A flat turntable for laboratory racks needs a centre piece that joins it to its drive shaft and locates the rack. Zero is the top of the shaft's upper bearing; z points up.
1. Shaft: 11.97 mm, ending at z 21.5, with a 4 mm wide key that stands out to radius 7.2 mm between z 1 and 9. An M5 pan-head screw with a 15 mm washer clamps the piece at z 22.
2. Bearing: only the inner ring, 12 × 17.1 mm, may be touched.
3. Fixed housing round the shaft: 23 mm opening, 40 mm across outside, top face at z 6; round it nothing stands above z -1.
4. Turntable: underside at z 11.5, floor at z 20.5, bore 22 mm, three M3 threads at radius 26 mm.
5. Rack: 22 mm centre hole, to be guided to about z 32.
6. A push-in cover, 17 mm across, with an 18.4 mm rim that rests on the piece's top edge, hides the screw and must be easy to prise out.
7. Load: 70 N, 7 N m of tilt, 1.55 N m of torque; drips from above. 1,000 a year.

The piece has to centre the turntable on the shaft and the rack on the turntable, so bore, flange and boss are turned in one chucking. 6061, anodised, stands buffer, alcohol and wear from racks; lye attacks it and must be wiped off.

The foot is 17.1 mm across where it meets the inner ring and widens to 20 mm, still 1.5 mm clear of the housing's opening all round. The flange starts at z 7, 1 mm above the housing. At 64 mm across it roofs the opening against drips and gives the tilt a broad seat. It is 4.5 mm thick, so an M3 × 8 screw has 3.5 mm of thread in the turntable. The pan heads, 2.4 mm high, hang down to z 4.6 beside the housing, 3 mm clear of it.

The boss, 21.97 mm, fits both the turntable's bore and the rack's hole, and ends in a chamfer as a lead-in. Above z 22 the bore opens to 17 mm for washer, screw head and cover. The keyway runs the full length below that, so it can be broached. A notch 4 mm wide and 1 mm deep in the top edge lets a fingernail under the cover.

The model, in build123d:

```python
"""Platter hub."""

import math
from build123d import *

def polar(radius, angle, about=(0, 0)):
    return about[0] + radius * math.cos(math.radians(angle)), about[1] + radius * math.sin(math.radians(angle))


CLEAR = {2.5: 2.9, 3: 3.4, 4: 4.5, 5: 5.5, 6: 6.6, 8: 9}
B6001 = (12, 28, 8, 17.1)
TIP_BEARING_Z = (108, 156)
PLATTER_Z = 175.5
HUB_D, HUB_Z, HUB_FLANGE_D, HUB_FLANGE_Z, HUB_BORE, HUB_SEAT_Z = 22, 196, 64, 171, 17, 186
HUB_SCREWS = [polar(26, a) for a in (0, 120, 240)]
HUB_KEYWAY = (4.03, 7.5)
PRY_NOTCH = (4, 1)


def outline(corners):
    """A face through corners (x, y) or (x, y, radius)."""
    with BuildSketch() as face:
        Polygon(*[c[:2] for c in corners], align=None)
        for x, y, radius in (c for c in corners if len(c) > 2 and c[2]):
            fillet(face.vertices().sort_by_distance((x, y, 0))[0], radius)
    flat = face.face()
    return flat if flat.normal_at().Z > 0 else -flat


def oblong(x0, x1, y0, y1, radius=0):
    return outline([(x0, y0, radius), (x1, y0, radius), (x1, y1, radius), (x0, y1, radius)])


def prism(face, z0, z1, draft=0, edge=0):
    """The face laid at z0 and drawn to z1, narrowing by draft, its far edge rounded."""
    face = Pos(0, 0, z0) * (face if z1 > z0 else -face)
    with BuildPart() as part:
        extrude(face, amount=abs(z1 - z0), taper=draft)
        if edge:
            fillet(part.faces().sort_by(Axis.Z)[-1 if z1 > z0 else 0].edges(), edge)
    return part.part


def rod(start, along, d, length):
    return Solid.make_cylinder(d / 2, length, Plane(start, z_dir=along))


def bore(at, d, z0, z1):
    return rod((*at, z0), (0, 0, z1 - z0), d, abs(z1 - z0))


def revolved(profile, base=0):
    """The solid that a profile of (diameter, z) or (diameter, z, radius) sweeps about Z; base becomes z = 0."""
    section = Plane.XZ * outline([(d / 2, z - base, *radius) for d, z, *radius in profile])
    with BuildPart() as part:
        revolve(section, Axis.Z)
    return part.part


foot, d = TIP_BEARING_Z[1] + B6001[2], HUB_D - 0.03
with BuildPart() as hub:
    add(revolved([(B6001[0], foot), (B6001[3], foot), (20, foot + 2), (20, HUB_FLANGE_Z), (HUB_FLANGE_D, HUB_FLANGE_Z), (HUB_FLANGE_D, PLATTER_Z), (d, PLATTER_Z), (d, HUB_Z - 0.8),
                  (d - 1.6, HUB_Z), (HUB_BORE, HUB_Z), (HUB_BORE, HUB_SEAT_Z), (B6001[0], HUB_SEAT_Z)], foot))
    add(prism(oblong(0, HUB_KEYWAY[1], -HUB_KEYWAY[0] / 2, HUB_KEYWAY[0] / 2), 0, HUB_SEAT_Z - foot), mode=Mode.SUBTRACT)
    add([bore(at, CLEAR[3], 0, 20) for at in HUB_SCREWS], mode=Mode.SUBTRACT)
    add(prism(oblong(0, HUB_D, -PRY_NOTCH[0] / 2, PRY_NOTCH[0] / 2), HUB_Z - foot, HUB_Z - foot - PRY_NOTCH[1]), mode=Mode.SUBTRACT)  # for a fingernail under the cap's rim

result = hub.part
```
